- Carries a robot's swinging wrist housing between two cheeks, and turns with the forearm's roll reducer.
- Datum: where roll axis x and bend axis y cross.
- Roll reducer, at x −311: pilot 154 mm, twelve M10 on 100 mm, one 10 mm pin.
- Bend reducer on +y: body 178 mm, flange 204 mm, seat at y 89, twelve M8 on 192 mm.
- Opposite bearing carrier on −y: 66 mm spigot, six M5 on 79 mm.
- The housing between them spans y −92 to 48 and swings ±125°. Its nose is 190 mm across: it reaches y −95 beyond 97 mm from the bend axis, and y 95 beyond 121 mm.
- Two polyurethane buffers on M6 studs stop the nose just past the ends of the swing.
- Bevel gears on the roll axis need a room 124 mm across, round x −225. Cross shafts leave it both ways, each on two 42 mm bearings, 68 to 106 mm from the middle.
- Shaft bearing on the roll axis, behind the gear room: 47 mm, from x −306 to −297, held by a circlip.
- Gear room's lid, at x −178: four M5 on 138 mm. Its grease plug, on top: M10.
- Belts run outside both cheeks, in rooms that start at y ±112. Each cheek takes a cover with twelve M6, and a tension roller with one.
- Zeroing: an M8 gauge cartridge for the roll, and a notch in the thick cheek for the bend.
- Load: 1.12 kN m steady, 2.75 kN m at peak.
- Grease inside, dust outside; 100 a year.

The neighbours leave very unequal cheeks. Between the swinging housing and the belts there is room for 60 mm on the reducer's side, but only 16 mm on the other. Ductile iron is more than twice as stiff as aluminium, so I accept its weight here.

Rooms, gap and bosses come from one sand casting, with a split pattern and three cores. It is then milled from five sides, and drilled at 35° above and below the roll axis for the two buffers, so that the bend axis, the cross shafts and the roll pilot are true to each other.

The thick cheek takes the bend reducer in a 207 mm counterbore, 23 mm deep, over a 178 mm bore. The thin cheek takes the bearing carrier in a 66 mm bore. The gap runs from y −96 to 52, which leaves 4 mm on each side of the housing's body, and 2 mm at the milled pad of the zeroing notch. As the brief has it, the housing's nose comes closer: near both ends of the swing it passes the thin cheek with only 1 mm, and both faces are raw castings, which can vary by more than that. The cheek can't give way there, as 3 mm off its face would open the holes of its cover's screws. So I ask the housing's designer to mill the housing's −y side to y −92 out to 120 mm from the bend axis, not just 97 mm, before any is fitted; that gives the nose 4 mm there too. Round the thick cheek's rim the nose's foot lies 121 mm from the bend axis. A relief that went in only to 119 mm would leave it 2 mm, again between raw castings, so the fork's relief is cast in to 116.5 mm, and to 117 mm past the ends of the swing. That leaves at least 4 mm, and still 13 mm of iron round the reducer's counterbore. Toward the belts the nose reaches y 95 and the relief y 98.5, which leaves 3.5 mm. The model below doesn't show the housing.

The roll reducer's screws go in from the gear room, where their heads bear on 30 mm spotfaces.

The model, in FreeCAD:

```python
"""Wrist fork. A4 is the roll axis, along X, and A5 the bend axis, along Y."""

import math
import FreeCAD as App
import Part
from FreeCAD import Vector


def polar(r, angle):
    return r * math.cos(math.radians(angle)), r * math.sin(math.radians(angle))


def ring(r, count, first=0):
    return [polar(r, first + 360 * k / count) for k in range(count)]


def fans(r, first=30):
    """Twelve screws in two fans; the dowel stands in a gap."""
    return [polar(r, half + first + (180 - 2 * first) * k / 5) for half in (0, 180) for k in range(6)]


def grid(dx, dy, x=0, y=0):
    return [(x + i * dx / 2, y + j * dy / 2) for i, j in ((-1, -1), (1, -1), (1, 1), (-1, 1))]


def facing(way, x=0, y=0, z=0):
    """The placement at a point whose Z looks along "+X", "-Y" and so on."""
    normal = Vector(*[(1 if way[0] == "+" else -1) * (axis == way[1]) for axis in "XYZ"])
    x_dir = Vector(0, 1, 0) if way[1] == "X" else Vector(1, 0, 0)
    return App.Placement(Vector(x, y, z), App.Rotation(x_dir, normal.cross(x_dir), normal, "ZXY"))


def shifted(at, x=0, y=0, z=0):
    """A placement moved along its own axes."""
    return at * App.Placement(Vector(x, y, z), App.Rotation())


def bent(angle):
    """A turn about A5."""
    return App.Placement(Vector(0, 0, 0), App.Rotation(Vector(0, 1, 0), angle))


def normal_of(at):
    return at.Rotation.multVec(Vector(0, 0, 1))


XY = App.Placement()
XZ = App.Placement(Vector(0, 0, 0), App.Rotation(Vector(1, 0, 0), 90))
YZ = facing("+X")

FOREARM_L = 1100
WRIST_L = 230
LIMITS = {"A5": (-125, 125)}
GAUGE_M = 8
GAUGE_THREAD = 10
NOTCH_D = 5
LONG_REACH = 83
GAUGE_SPOT, GAUGE_STOCK, NOTCH_PAD_D, NOTCH_PAD_H = 22, 2, 12, 2
PITCH = {3: 0.5, 4: 0.7, 5: 0.8, 6: 1, 8: 1.25, 10: 1.5, 12: 1.75, 16: 2, 20: 2.5, 24: 3}
CLEAR = {3: 3.4, 4: 4.5, 5: 5.5, 6: 6.6, 8: 9, 10: 11, 12: 13.5, 16: 17.5, 20: 22, 24: 25}
STOCK = 3
LEAD = 0.8
BEARINGS = {"6004": (20, 42, 12), "6906": (30, 47, 9)}
WRIST_BUFFER = (20, 10, 6, 8)
PLUG_M = 10
CLIPS = {42: (44.5, 1.75, 2), 47: (49.5, 1.75, 2)}
ROLL = {"od": 204, "carrier": 154, "bolts": fans(50, 35), "dowel": (10, 20), "dowels": [(50, 0)]}
BEND = {"od": 204, "body": 178, "pcd": 192, "screws": 12, "flange": (-59, -45)}
TWIST = {"od": 170}
WRIST_PILOT = 4
ARM_FRONT = 200
ROOT_L = 583
COLLAR_R = ROLL["od"] / 2 + 8
FORK_COLLAR_R = 114
FORK_R = 120
SWING_R = 116
FORK_ROOT, APEX, BEVEL_ROOM_D, BEVEL_FLOOR, BEVEL_FRONT = -315, -225, 124, -286, -178
FORK_SPOT = 30
FORK_SPOTS = fans(45, 39)
BEVEL_HOLE = 41
BEVEL_CORE = 35
BEVEL_RECESS = (76, -292)
A4_FACE = FORK_ROOT + WRIST_PILOT
A5_FACE = 44
CHEEK_FACE, THICK_IN, THIN_IN = 112, 52, -96
THICK_CHEEK, THIN_CHEEK = [((APEX, 0), 70), ((0, 0), BEND["od"] / 2 + 14)], [((APEX, 0), 70), ((0, 0), 80)]
FORK_ROWS = [(-CHEEK_FACE - STOCK, 68, 78), (THIN_IN, 83, 92), (-55, 108, 108), (0, FORK_R, 116), (THICK_IN, 109, 118), (85, 91, 118), (CHEEK_FACE + STOCK, 68, 116)]
HOOD_T = 6
HOOD_GAP = 2
LID_D, GASKET_T, BEVEL_LID_SPOTS = 152, 1.5, [polar(69, a) for a in (55, 125, 235, 305)]
NOSE_R = TWIST["od"] / 2 + 10
NOSE_FROM = THICK_CHEEK[1][1] + 5
NOSE_TO = 196
A4_GAUGE_R = COLLAR_R - 3
A4_GAUGE_TURN = -22
A5_GAUGE_R = SWING_R - 12
WRIST_BUFFER_AT, WRIST_BUFFER_GAP = 182, 1  # along the swing housing's nose, and from it, at the ends of A5
SHAFT_BEARINGS = (68, 94)
FRONT_BEARING_IN = 5
ROLLER_AT = (100, 21.5)
ROLLER_THROW = 2
ROLLER_SCREW = (ROLLER_AT[0] - ROLLER_THROW, ROLLER_AT[1])
TRUNNION_D = 66
TRUNNION_SPOTS = ring(39.5, 6, 30)
FLANGE_D = 200


def outline(corners, at=XY):
    """A face through corners (x, y) or (x, y, radius)."""
    bends = []
    for before, corner, after in zip(corners[-1:] + corners[:-1], corners, corners[1:] + corners[:1]):
        p = Vector(corner[0], corner[1], 0)
        if len(corner) > 2:
            radius = corner[2]
            u = (Vector(before[0], before[1], 0) - p).normalize()
            v = (Vector(after[0], after[1], 0) - p).normalize()
            half = u.getAngle(v) / 2
            run = radius / math.tan(half)
            middle = p + (u + v).normalize() * (radius / math.sin(half) - radius)
            bends.append([at.multVec(q) for q in (p + u * run, middle, p + v * run)])
        else:
            bends.append([at.multVec(p)])
    edges = []
    for points, following in zip(bends, bends[1:] + bends[:1]):
        if len(points) > 1:
            edges.append(Part.Arc(*points).toShape())
        edges.append(Part.LineSegment(points[-1], following[0]).toShape())
    return Part.Face(Part.Wire(edges))


def tangents(circles, grow=0):
    """The straight runs of a band round circles listed anticlockwise: from, to, and the outward direction."""
    runs = []
    for (a, ra), (b, rb) in zip(circles, circles[1:] + circles[:1]):
        out = math.degrees(math.atan2(b[1] - a[1], b[0] - a[0]) - math.acos((ra - rb) / math.dist(a, b)))
        runs.append((Vector(*a, 0) + Vector(*polar(ra + grow, out), 0), Vector(*b, 0) + Vector(*polar(rb + grow, out), 0), out))
    return runs


def band(circles, at=XY):
    """A wire round all that a band round the circles takes in."""
    runs = tangents(circles)
    edges = []
    for (centre, r), before, (start, end, out) in zip(circles, runs[-1:] + runs, runs):
        middle = Vector(*centre, 0) + Vector(*polar(r, before[2] + (out - before[2]) % 360 / 2), 0)
        edges.append(Part.Arc(at.multVec(before[1]), at.multVec(middle), at.multVec(start)).toShape())
        edges.append(Part.LineSegment(at.multVec(start), at.multVec(end)).toShape())
    return Part.Wire(edges)


def turned(profile, at=XY):
    """Revolves corners (radius, height) about the placement's Z."""
    return outline(profile, at * XZ).revolve(at.Base, normal_of(at), 360)


def slab(corners, at, z0, z1):
    return outline(corners, shifted(at, z=z0)).extrude(normal_of(at) * (z1 - z0))


def disc(d, z0, z1, at=XY):
    cylinder = Part.makeCylinder(d / 2, z1 - z0)
    cylinder.Placement = shifted(at, z=z0)
    return cylinder


def solid(outside):
    return [(0, outside[0][1]), *outside, (0, outside[-1][1])]


def tap_drill(m):
    return round(m - PITCH[m] + 0.01, 1)


def seat(at, d, depth, stock=0, lead=0):
    """A round machined face or bore: from `stock` over the plane to `depth` under it. A bore that fits has a lead-in chamfer."""
    r = d / 2
    mouth = [(r, -lead), (r + lead, 0)] if lead else [(r, stock)]
    return [turned(solid([(r, -depth), *mouth]), at)]


def holes(at, spots, d, depth, kind="through", sink=None):
    """Like holes, drilled into a face from outside. A counterbore has a diameter and a depth."""
    r = d / 2
    profile = [(r, -depth), (r, 0)]
    if kind == "tapped":
        profile = [(tap_drill(d) / 2, -depth - 2 * PITCH[d]), (tap_drill(d) / 2, -depth), *profile]
    if "countersunk" in kind:
        profile[-1:] = [(r, r - sink[0] / 2), (sink[0] / 2, 0)]
    elif sink:
        profile[-1:] = [(r, -sink[1]), (sink[0] / 2, -sink[1]), (sink[0] / 2, 0)]
    return [turned(solid(profile), shifted(at, x, y)) for x, y in spots]


def spotface(at, d=GAUGE_SPOT, spots=((0, 0),), stock=GAUGE_STOCK):
    """Takes the stock off a cast face, down to the plane."""
    return holes(shifted(at, z=stock), spots, d, stock, "spotface")


def gauge_holes(at, through):
    """The way for a gauge cartridge's pin, and its thread."""
    return [holes(at, [(0, 0)], tap_drill(GAUGE_M), through), holes(at, [(0, 0)], GAUGE_M, GAUGE_THREAD + 2, "tapped")]


def notch_pad(at):
    """As cast, with flanks of 45 degrees."""
    return turned(solid([(NOTCH_PAD_D / 2 - z, z) for z in (-NOTCH_PAD_H - 0.5, GAUGE_STOCK)]), at)


def notch(at):
    return holes(at, [(0, 0)], 2, 3, "countersunk blind", (NOTCH_D, 0))


def stud_hole(at, buffer):
    return holes(at, [(0, 0)], buffer[2], buffer[3] + 3, "tapped")


def dowel_holes(size, at):
    d, length = size["dowel"]
    return holes(at, size["dowels"], d, length / 2 + 1, "reamed")


def even(rows):
    """Rows at even steps, on curves that pass through the given ones and never overshoot them."""
    steps = [math.hypot(b[0] - a[0], max(abs(v - u) for u, v in zip(a[1:5], b[1:5]))) for a, b in zip(rows, rows[1:])]
    rates = [[(v - u) / h for u, v in zip(a, b)] for a, b, h in zip(rows, rows[1:], steps)]
    slopes = [rates[0], *([2 * p * q / (p + q) if p * q > 0 else 0 for p, q in zip(a, b)] for a, b in zip(rates, rates[1:])), rates[-1]]
    out, count = [], min(max(round(sum(steps) / 30), 16), 40)
    for i in range(count):
        s, k = i * sum(steps) / (count - 1), 0
        while k < len(steps) - 1 and s > steps[k]:
            s, k = s - steps[k], k + 1
        t, h = s / steps[k], steps[k]
        out.append([(1 + 2 * t) * (1 - t) ** 2 * a + t * (1 - t) ** 2 * h * p + t * t * (3 - 2 * t) * b + t * t * (t - 1) * h * q
                    for a, b, p, q in zip(rows[k], rows[k + 1], slopes[k], slopes[k + 1])])
    return out


def wrist_case_seat(size, at, sunk, deep):
    """What a wrist reducer's case needs: a counterbore for its flange, a pilot bore and a ring of threads."""
    floor = shifted(at, z=-sunk)
    return [seat(at, size["od"] + 3, sunk), seat(floor, size["body"], deep, lead=LEAD),
            holes(floor, ring(size["pcd"] / 2, size["screws"]), 8, 18, "tapped")]


THICK_SIDE, THIN_SIDE = facing("+Y", y=CHEEK_FACE), facing("-Y", y=-CHEEK_FACE)
A4_GAUGE = facing("+X", ARM_FRONT + ROOT_L - FOREARM_L + LONG_REACH, *polar(A4_GAUGE_R, A4_GAUGE_TURN - 90))
GAUGE_RECESS = [(-12, 12, 9), (12, 12, 9), (17, -28), (-17, -28)]
A5_PAD = facing("-Y", 0, THICK_IN - NOTCH_PAD_H, -A5_GAUGE_R)
FORK_BUFFERS = [shifted(bent(angle) * facing(way, WRIST_BUFFER_AT), z=-NOSE_R - WRIST_BUFFER_GAP - WRIST_BUFFER[1])
                for angle, way in zip(LIMITS["A5"], ("-Z", "+Z"))]


def wrist_body(rows, at=XY):
    """A smooth solid round the cross shafts' axis and A5, along a plane's normal."""
    wires = [band([((APEX, 0), rear), ((0, 0), front)], shifted(at, z=z)) for z, rear, front in even(rows)]
    return Part.makeLoft(wires, True, False, False, 8)


def cheek_spots(cheek):
    """Screws round a cheek's cover."""
    (rear, r0), (_, r1) = cheek
    ends = [(rear[0] + x, y) for x, y in (polar(r0 - 7, a) for a in (120, 180, 240))] + [polar(r1 - 7, a) for a in (-90, -45, 0, 45, 90)]
    runs = [a + (b - a) * t for a, b, _ in tangents(cheek, -7) for t in (0.3, 0.7)]
    return ends + [(p.x, p.y) for p in runs]


def fork_casting():
    fork = wrist_body(FORK_ROWS, facing("+Y"))
    fork = fork.cut(Part.makeBox(100, 300, 300, Vector(FORK_ROOT - 100, -150, -150)))
    fork = fork.fuse(disc(2 * FORK_COLLAR_R, FORK_ROOT - STOCK, APEX, YZ)).removeSplitter()
    # the gap between the cheeks, with the slit that the bevel lid's rim slides through
    edge, slit = LID_D / 2 + HOOD_GAP + 1, BEVEL_FRONT + GASKET_T + HOOD_T + 2 * HOOD_GAP
    fork = fork.cut(slab([(BEVEL_FRONT, -edge), (-118, -edge), (-98, THIN_IN), (150, THIN_IN), (150, THICK_IN), (slit, THICK_IN), (slit, edge, 3), (BEVEL_FRONT, edge)], XY, -130, 130))
    # flats for the A5 buffers, the recess of the A4 gauge, and the pad of the A5 notch
    for at in FORK_BUFFERS:
        fork = fork.cut(slab(grid(100, WRIST_BUFFER[0] + 6), at, 0, WRIST_BUFFER[1]))
    fork = fork.cut(slab(GAUGE_RECESS, A4_GAUGE, GAUGE_STOCK, 60))
    fork = fork.fuse(notch_pad(A5_PAD)).removeSplitter()
    # room for the swing housing at both ends of its range
    for angle in LIMITS["A5"]:
        at = bent(angle) * App.Placement(Vector(0, 0, 0), App.Rotation(Vector(1, 0, 0), angle)) * YZ
        room = turned(solid([(NOSE_R + 4, 40), (NOSE_R + 4, NOSE_TO - 6), (FLANGE_D / 2 + 3, NOSE_TO), (FLANGE_D / 2 + 3, WRIST_L + 30)]), at)
        fork = fork.cut(room.cut(disc(2 * NOSE_FROM - 8, -CHEEK_FACE, CHEEK_FACE, facing("+Y"))))
    # and for its raw nose round the thick cheek's rim, all along the swing
    rim = outline([(NOSE_FROM - 4.5, THICK_IN - 5), (150, THICK_IN - 5), (150, NOSE_R + 3.5), (NOSE_FROM - 4.5, NOSE_R + 3.5)], bent(LIMITS["A5"][0]))
    fork = fork.cut(rim.revolve(Vector(0, 0, 0), Vector(0, 1, 0), 2 * LIMITS["A5"][1]))
    # the bevel gears' room
    recess_d, recess = BEVEL_RECESS
    fork = fork.cut(turned(solid([(BEVEL_CORE / 2, FORK_ROOT - STOCK), (BEVEL_CORE / 2, recess), (recess_d / 2, recess, 3), (recess_d / 2, BEVEL_FLOOR + STOCK),
                                  (BEVEL_ROOM_D / 2, BEVEL_FLOOR + STOCK), (BEVEL_ROOM_D / 2, BEVEL_FRONT)]), YZ))
    return fork.cut(disc(BEND["body"] - 2 * STOCK, -70, 10, THICK_SIDE)).removeSplitter()


FORK_SEAT = facing("-X", FORK_ROOT)
FORK_PILOT = shifted(FORK_SEAT, z=-WRIST_PILOT)
FORK_TAIL = [seat(FORK_SEAT, 2 * FORK_COLLAR_R + 6, 0, STOCK + 1), seat(FORK_SEAT, ROLL["carrier"], WRIST_PILOT, lead=LEAD),
             seat(FORK_PILOT, BEARINGS["6906"][1], BEARINGS["6906"][2] + FRONT_BEARING_IN, lead=LEAD),
             seat(FORK_PILOT, BEVEL_HOLE, BEVEL_RECESS[1] + 2 - A4_FACE),
             holes(FORK_PILOT, ROLL["bolts"], CLEAR[10], BEVEL_FLOOR - A4_FACE), dowel_holes(ROLL, FORK_PILOT)]
FORK_LID_HOLES = holes(facing("+X", BEVEL_FRONT), BEVEL_LID_SPOTS, 5, 12, "tapped")
FORK_SPOTFACES = [spotface(facing("+X", BEVEL_FLOOR), FORK_SPOT, FORK_SPOTS, STOCK), spotface(A4_GAUGE, 18)]
FORK_PAD, FORK_GAUGE = spotface(A5_PAD), [*gauge_holes(A4_GAUGE, A4_GAUGE.Base.x - FORK_ROOT), notch(A5_PAD)]
FORK_PLUG = holes(facing("+Z", -236, 0, FORK_R), [(0, 0)], PLUG_M, FORK_R - BEVEL_ROOM_D / 2 + 1, "tapped through", (20, 7))
CROSS_SEATS = [facing("+Y", APEX, CHEEK_FACE), facing("-Y", APEX, -CHEEK_FACE)]
CLIP_AT = SHAFT_BEARINGS[1] + BEARINGS["6004"][2]
FORK_GROOVES = [seat(shifted(at, z=CLIPS[bore][2] - deep), CLIPS[bore][0], CLIPS[bore][2])
                for at, deep, bore in (*((cross, CHEEK_FACE - CLIP_AT, 42) for cross in CROSS_SEATS), (FORK_SEAT, WRIST_PILOT + FRONT_BEARING_IN, 47))]


def cheek_features(side, cross, cheek):
    return [holes(cross, [(0, 0)], 25, CHEEK_FACE - 58), seat(cross, 34, CHEEK_FACE - SHAFT_BEARINGS[0] + 2),
            seat(cross, BEARINGS["6004"][1], CHEEK_FACE - SHAFT_BEARINGS[0], lead=LEAD),
            holes(side, cheek_spots(cheek) + [(APEX + ROLLER_SCREW[0], ROLLER_SCREW[1])], 6, 11, "tapped")]


FORK_THICK = wrist_case_seat(BEND, THICK_SIDE, CHEEK_FACE - A5_FACE + BEND["flange"][1], 38) + cheek_features(THICK_SIDE, CROSS_SEATS[0], THICK_CHEEK)
FORK_THIN = [seat(THIN_SIDE, TRUNNION_D, CHEEK_FACE + THIN_IN + 1, lead=LEAD), holes(THIN_SIDE, TRUNNION_SPOTS, 5, CHEEK_FACE + THIN_IN, "tapped through"),
             *cheek_features(THIN_SIDE, CROSS_SEATS[1], THIN_CHEEK)]

fork = fork_casting()
fork = fork.common(Part.makeBox(500, 2 * CHEEK_FACE, 300, Vector(-350, -CHEEK_FACE, -150)))
for tools in (*FORK_TAIL, *FORK_SPOTFACES, FORK_LID_HOLES, FORK_PLUG, *FORK_THICK, *FORK_THIN, *FORK_GROOVES, FORK_PAD, *FORK_GAUGE,
              *[stud_hole(at, WRIST_BUFFER) for at in FORK_BUFFERS]):
    fork = fork.cut(tools)

result = fork.removeSplitter()
Part.show(result)
```
